In a robot's lifting drive, this gear turns the output at half the pinion's speed and must slip at about 5 N m, 5.7 at most, to spare the motor when the robot falls. It runs loose on a 13.95 mm sleeve against a disc whose four radial face teeth are 3.2 mm wide, 1 high, flanked at 45 degrees, and round-ended between radii of 8 and 13.2 mm. From the disc's face, the pinion (20 teeth, module 0.8, 20 degrees, 24 mm away) spans -0.3 to 5.7 mm; a motor plate stands from 11 to 17, where a screw head leaves a radius of 9.8; beyond it a spring of 14.4 mm bore and 19.8 mm outside pushes with 285 N. We need 500 a year, greased.

Half speed sets 40 teeth. At 5.7 N m the tooth force is 5.7 / 0.016 = 356 N, about 210 MPa at the root of teeth 5.4 mm wide. The slots also rub whenever the clutch slips, so I use 16MnCr5, turned, milled, hobbed and case hardened.

Four V-slots in the end face take the disc's teeth. They are 3.3 mm wide and 1.65 deep, so the 45 degree flanks carry the torque and the tips never touch bottom. On overload the gear slides back 1 mm and still keeps 4.7 mm of its teeth in the pinion.

The spring has to sit beyond the motor plate. A hub 13 mm long reaches 18.4 mm from the disc, past the plate's far side. At 18 mm across it clears the screw head by 0.8 mm and still supports the middle of the spring's wire.

The model, in build123d:

```python
"""Clutch gear. z = 0 is where the hub meets the toothed rim; the disc's face lies at z = 5.4, and the brief's distances run from there toward -z."""

import math
from build123d import *

SIDES = (1, -1)
MODULE = 0.8
GEAR_TEETH = 40
BACKLASH = 0.06
GEAR_W = 5.4
HUB_ROOT = 0.6
CLUTCH_HUB_D, CLUTCH_HUB_L = 18, 13  # the gear's hub reaches over the motor plate's foot and screw, and seats the spring beyond them
DOGS = 4
DOG_FROM = 9.6
DOG_TO = 11.6
DOG_FLANK = 45
DOG_SLOT_H = 1.65
NUT_M = 14
UP = (Align.CENTER, Align.CENTER, Align.MIN)
DOWN = (Align.CENTER, Align.CENTER, Align.MAX)


def tan(degrees):
    return math.tan(math.radians(degrees))


def polar(radius, degrees):
    return radius * math.cos(math.radians(degrees)), radius * math.sin(math.radians(degrees))


def gear_outline(teeth):
    """Involute teeth of 20 degrees, one of them on +x."""
    pitch = MODULE * teeth / 2
    base, root, tip = pitch * math.cos(math.radians(20)), pitch - 1.25 * MODULE, pitch + MODULE

    def half_angle(r):
        roll = math.acos(min(base / r, 1))
        return math.degrees((math.pi * MODULE / 2 - BACKLASH) / (2 * pitch) + tan(20) - math.radians(20) - math.tan(roll) + roll)

    start = max(base, root)
    with BuildSketch() as outline:
        with BuildLine():
            for k in range(teeth):
                middle = 360 * k / teeth
                for hand in SIDES:
                    ThreePointArc(*[polar(r, middle + hand * half_angle(r)) for r in (start, (2 * start + tip) / 3, tip)])
                    if start > root:
                        Line(*[polar(r, middle + hand * half_angle(r)) for r in (root, start)])
                CenterArc((0, 0), tip, middle - half_angle(tip), 2 * half_angle(tip))
                CenterArc((0, 0), root, middle + half_angle(root), 360 / teeth - 2 * half_angle(root))
        make_face()
    return outline.sketch


def bore(d, z0, z1):
    """A through bore with a lead-in at each end."""
    with BuildPart() as hole:
        with BuildSketch(Plane.XZ):
            Polygon((0, z0), (d / 2 + 0.3, z0), (d / 2, z0 + 0.3), (d / 2, z1 - 0.3), (d / 2 + 0.3, z1), (0, z1), align=None)
        revolve(axis=Axis.Z)
    return hole.part


def hub_root(part, d, z):
    return [e for e in part.edges().filter_by(GeomType.CIRCLE) if abs(e.radius - d / 2) < 0.01 and abs(e.center().Z - z) < 0.01]


def dog(root, height):
    """A radial face tooth on z = 0 with round ends, its flanks leaning in; if it is high enough they meet in a ridge."""
    top = max(round(root / 2 - height * tan(DOG_FLANK), 6), 0)
    with BuildPart() as tooth:
        with Locations((DOG_FROM, 0), (DOG_TO, 0)):
            Cone(root / 2, top, height, align=UP)
        with BuildSketch(Plane.YZ.offset(DOG_FROM)):
            Polygon(*dict.fromkeys(((-root / 2, 0), (root / 2, 0), (top, height), (-top, height))), align=None)
        extrude(amount=DOG_TO - DOG_FROM)
    return tooth.part


FLIP = Rot(0, 180, 0)

with BuildPart() as gear:
    extrude(gear_outline(GEAR_TEETH), amount=GEAR_W)
    Cylinder(CLUTCH_HUB_D / 2, CLUTCH_HUB_L, align=DOWN)
    fillet(hub_root(gear, CLUTCH_HUB_D, 0), HUB_ROOT)
    add(bore(NUT_M, -CLUTCH_HUB_L, GEAR_W), mode=Mode.SUBTRACT)
    with Locations(Pos(0, 0, GEAR_W) * FLIP), PolarLocations(0, DOGS):
        add(dog(2 * DOG_SLOT_H * tan(DOG_FLANK), DOG_SLOT_H), mode=Mode.SUBTRACT)

result = gear.part
```
